This part closes the rod end of a hydraulic cylinder that extends a robot's arm. Distances run forward from the end of the barrel, which is 42 mm outside and 32 mm in the bore. At 65 mm it bears on a flat guide, held by four M6 screws on a 62 mm circle, the first at 45 degrees from the oil line's side. A bronze bush from the guide enters it by 19.5 mm, 30 mm across, and guides the 22 mm rod; a 22 x 30 x 5 mm lip seal goes behind the bush. The piston stops on this part at 0 mm, with a boss 24.9 mm across leading it by 20 mm to cushion the stop from 750 mm/s. An M14 x 1.5 oil line joins at 28 mm, 36 mm to one side of the axis. A floor lies 42 mm below the axis. Oil reaches 7.5 MPa. Two a year.

Nearly every surface is round, so I turn it from cast iron, which takes the piston's landings and seals without plating. It is 80 mm across, 2 mm clear of the floor, and 87 mm long.

The rear 22 mm slips over the barrel, with a groove for a 42 x 3 mm O-ring. From there a 25 mm bore takes the piston's boss with little play and throttles the oil. The port enters at 28 mm, beyond the boss's tip, so oil must pass the boss to leave.

The piston lands on the solid ring round that bore. At 7.5 MPa, 6 kN on the 210 mm² or so between the chamfers is 29 MPa. The front has a 30 mm seat, 25 mm deep, for seal and bush. Oil pressure pushes the gland onto the guide, so the M6 screws only hold it in place. One milled flat, 36 mm from the axis, seats the oil fitting.

The part in build123d (millimetres):

```python
"""Reach gland."""

from functools import cache
from math import acos, cos, radians, sin, tan
from build123d import *

STROKE = 1050
EDGE_BREAK = 0.3  # on cut edges that a hand meets
GUIDES_Y = (440, 715)
REACH_ROD = 22
REACH_BARREL = 42
REACH_PISTON = 28
REACH_START = -428
GLAND_BOLTS = 62
GLAND_FLAT = 36
REACH_END = REACH_START + REACH_PISTON + STROKE
CUSHION_L = 20
BOSS_BORE = 25
GLAND_PORT_Y, GLAND_SEAL, REACH_BUSH = REACH_END + CUSHION_L + 8, 40, (30, 36, 10)  # the bush: its outside, and its flange and that one's length
PITCH = {3: 0.5, 4: 0.7, 5: 0.8, 6: 1, 8: 1.25, 10: 1.5, 12: 1.75, 16: 2}
X, Y, Z, O = Vector(1, 0, 0), Vector(0, 1, 0), Vector(0, 0, 1), (0, 0, 0)
CUT = Mode.SUBTRACT


def at(point=O, axis=Z, across=None):
    """A place: its origin, its z axis and its x axis."""
    axis = Vector(axis).normalized()
    other = Vector(across) if across is not None else (X if abs(axis.X) < 0.9 else Y)
    return Location(Plane(origin=point, z_dir=axis, x_dir=other - axis * other.dot(axis)))


def polar(r, angle):
    return r * cos(radians(angle)), r * sin(radians(angle))


def circle(d, count, start=0):
    """Points on a bolt circle."""
    return [polar(d / 2, start + 360 * k / count) for k in range(count)]


def on(points, z):
    return [(x, y, z) for x, y in points]


def path(points, closed=True):
    """Edges through corners (u, v), or (u, v, radius) where they are rounded."""
    corners, ends = [Vector(*p[:2]) for p in points], []
    for k, p in enumerate(points):
        here = corners[k]
        if len(p) < 3 or not p[2]:
            ends.append((here, None, here))
            continue
        a, b = (corners[k - 1] - here).normalized(), (corners[(k + 1) % len(points)] - here).normalized()
        half = acos(a.dot(b)) / 2
        ends.append((here + a * (p[2] / tan(half)), here + (a + b).normalized() * (p[2] / sin(half) - p[2]), here + b * (p[2] / tan(half))))
    edges = []
    for k, (start, mid, end) in enumerate(ends):
        if mid is not None:
            edges.append(Edge.make_three_point_arc(start, mid, end))
        following = ends[(k + 1) % len(ends)][0]
        if (closed or k + 1 < len(ends)) and (following - end).length > 1e-5:
            edges.append(Edge.make_line(end, following))
    return edges


def outline(points):
    return Face(Wire(path(points)))


def box_outline(us, vs, r=0):
    return outline([(us[0], vs[0], r), (us[1], vs[0], r), (us[1], vs[1], r), (us[0], vs[1], r)])


def pad(faces, start, end, plane=Plane.XY, mode=Mode.ADD):
    """Extrudes sketch faces from start to end along the plane's normal."""
    faces = faces if isinstance(faces, list) else [faces]
    extrude([plane.offset(start) * f for f in faces], end - start, dir=plane.z_dir, mode=mode)


def block(xs, ys, zs, r=0, mode=Mode.ADD):
    pad(box_outline(xs, ys, r), *zs, mode=mode)


def turned(points, lead=0.5):
    """Revolves a half section of (radius, z), listed anticlockwise; square outside corners get a lead-in chamfer, but for (radius, z, 0)."""
    section = []
    for k, p in enumerate(points):
        here = Vector(*p[:2])
        a, b = Vector(*points[k - 1][:2]) - here, Vector(*points[(k + 1) % len(points)][:2]) - here
        square = abs(a.normalized().dot(b.normalized())) < 1e-6 and b.cross(a).Z > 0
        if lead and square and len(p) == 2 and p[0] > 0 and min(a.length, b.length) >= 3 * lead:
            section += [tuple(here + w.normalized() * lead)[:2] for w in (a, b)]
        else:
            section.append(p)
    spin(outline(section))


def spin(section):
    revolve(Plane.XZ * section, Axis.Z)


def groove(r, root, middle, width):
    """The corners of a square groove, for a section that runs up an outside or down an inside."""
    first, last = (middle - width / 2, middle + width / 2)[::1 if root < r else -1]
    return [(r, first, 0), (root, first), (root, last), (r, last, 0)]


def hole(points, way, d, depth, kind="drill", through=False, sink=0, pitch=None):
    """Holes from points along way. kind: drill, ream or tap (they end in the drill's point), flat (a counterbore), seat (bored) or bore (a seat with a lead-in)."""
    r, mouth = d / 2, sink / 2 or d / 2 + 0.5 * (kind == "bore")
    section = [(0, 0), (mouth, 0)] + [(r, mouth - r)] * (mouth > r) + [(r, depth)]
    if kind == "tap" and not through:
        pitch = pitch or PITCH[d]
        r, depth = round(d - pitch, 1) / 2, depth + 3 * pitch
        section += [(r, section[-1][1]), (r, depth)]
    section.append((0, depth + (0 if through or kind in ("flat", "seat", "bore") else r / tan(radians(59)))))
    tool = Solid.revolve(Plane.XZ * outline(section), 360, Axis.Z)
    add([at(p, way) * tool for p in points], mode=CUT)


def tap(points, way, d, depth, through=False, pitch=None, broken=False):
    hole(points, way, d, depth, "tap", through, (d + 2 * EDGE_BREAK) * broken, pitch)


def port(points, way, d=14):
    """Oil ports to ISO 9974: M12, M14 and M18 x 1.5, M27 and M48 x 2."""
    tap(points, way, d, 18.5 if d > 20 else 12.5, pitch=2 if d > 20 else 1.5)


@cache
def make_reach_gland():
    with BuildPart() as part:
        face, socket, seat, land, boss = GUIDES_Y[1] - REACH_END, REACH_BARREL / 2 + 0.05, REACH_BUSH[0] / 2, REACH_ROD / 2 + 0.5, BOSS_BORE / 2
        turned([(socket, -22), (40, -22), (40, face), (seat, face), (seat, GLAND_SEAL), (land, GLAND_SEAL), (land, GLAND_SEAL - 4), (boss, GLAND_SEAL - 4), (boss, 0), (socket, 0), *groove(socket, 23.5, -12, 4)])
        block((GLAND_FLAT, 41), (-30, 30), (-22, face), mode=CUT)
        hole([(GLAND_FLAT, 0, GLAND_PORT_Y - REACH_END)], -X, 7, GLAND_FLAT - 11, through=True)
        port([(GLAND_FLAT, 0, GLAND_PORT_Y - REACH_END)], -X)
        tap(on(circle(GLAND_BOLTS, 4, 45), face), -Z, 6, 17)
    return part.part


result = make_reach_gland()
```
